The focusing lens of a cutting head moves along the beam by 15 mm down and 10 up, at 15 mm/s. This part carries it. Heights are from the lens's flat lower face at zero focus.

- Guide: an anodised aluminium bore of 44, from -19 to +68. Its floor must stop the part at the lower end of travel.
- A slot in the bore's front, 14.06 wide, runs from -19 to +18. Its upper end is the upper stop.
- Drive: a lead screw parallel to the beam, 60 in front of it, with a pressed-in nut 10.03 across and 12 long. It pushes with 90 N.
- Lens: 30 across, 5 thick, under a ring M32 x 1, 4 high. Keep 27 clear for the beam.
- A scale is held by two M2.5 screws, 8 apart and 69 in front. Its upright starts at 75.5.

Sealed, clean space; 200 a year.

The screw pushes 60 mm off the guide's axis, so the carrier could jam. A sliding guide jams when it is shorter than about 2 x friction x offset, here 2 x 0.2 x 60 = 24 mm. I make it 60 mm long. With 0.05 mm of play in the bore it can tilt by only 0.05 / 60 = 0.8 mrad.

It is milled from brass, which runs well on anodised aluminium with a film of PFPE grease. Ordinary grease could give off vapour in the sealed space and fog the lens. The running diameter of 43.95 mm and the lens seat are cut in one set-up, so the lens stays true to the guide.

The underside lies 4 mm below the lens and meets the floor at -15. The arm is 12 mm thick, as long as the nut, so its top meets the slot's end at +10. It is 14 mm wide, with 0.03 mm of play each side.

Grooves beside the arm free its inner corners and let air past as the carrier moves.

CAD program (FreeCAD, mm):

```python
"""Lens carrier.

z runs up along the beam. The lens's flat lower face, from which the brief counts heights,
lies at z = 150 at zero focus. The arm points to the front, +y.
"""

import FreeCAD as App
import Part
from FreeCAD import Vector

PZ = Vector(0, 0, 1)
NZ = Vector(0, 0, -1)
PITCH = {2.5: 0.45}

BODY_Z = (131, 380)
HEAD_BORE = 44
LENS_D = 30
APERTURE = 27
RING_D = 32
FOCUS_Z = 150
OPTIC_T = 5
FOCUS_RANGE = (-15, 10)
ARM_T = 12
CARRIER_L = 60
FOCUS_Y = 60
ARM_Z = BODY_Z[0] - FOCUS_RANGE[0]
CARRIER_MOUTH = FOCUS_Z + 12
CARRIER_RELIEFS = [Vector(x, 22, ARM_Z) for x in (-9.5, 9.5)]
RELIEF_D = 7
LEDGE_FRONT = 74.5
SCALE_HOLES = [Vector(x, 69, ARM_Z + ARM_T) for x in (-4, 4)]


def rods(places, way, d, length):
    return [Part.makeCylinder(d / 2, length, p, way) for p in places]


def disc(d, z):
    return Part.makeCylinder(d / 2, z[1] - z[0], Vector(0, 0, z[0]))


def tapped(places, way, thread, depth):
    """Blind threads, drilled three pitches deeper."""
    pitch = PITCH[thread]
    return (rods(places, way, thread, depth)
            + rods(places, way, round(thread - pitch, 1), depth + 3 * pitch))


def lens_seat(z, top):
    """For an optic that lies on z under a ring M32 x 1."""
    return [
        disc(LENS_D + 0.1, (z, top)),
        disc(RING_D - 1, (z + 2, top)),
        disc(RING_D, (z + OPTIC_T - 1, top)),
    ]


top = ARM_Z + CARRIER_L
carrier = disc(HEAD_BORE - 0.05, (ARM_Z, top))
rim = [e for e in carrier.Edges if abs(e.CenterOfMass.z - top) < 0.001]
carrier = carrier.makeChamfer(1, rim)
arm = Part.makeBox(14, LEDGE_FRONT, ARM_T, Vector(-7, 0, ARM_Z))
carrier = carrier.fuse(arm).removeSplitter()

cuts = rods(CARRIER_RELIEFS, PZ, RELIEF_D, CARRIER_L)  # beside the arm; they also let the air past
cuts.append(disc(APERTURE, (ARM_Z, top)))
cuts += lens_seat(FOCUS_Z, top)
cuts.append(disc(RING_D + 4, (CARRIER_MOUTH, top)))
cuts += rods([Vector(0, FOCUS_Y, ARM_Z)], PZ, 10, ARM_T)
cuts += tapped(SCALE_HOLES, NZ, 2.5, 6)
for tool in cuts:
    carrier = carrier.cut(tool)

result = carrier.removeSplitter()
Part.show(result)
```
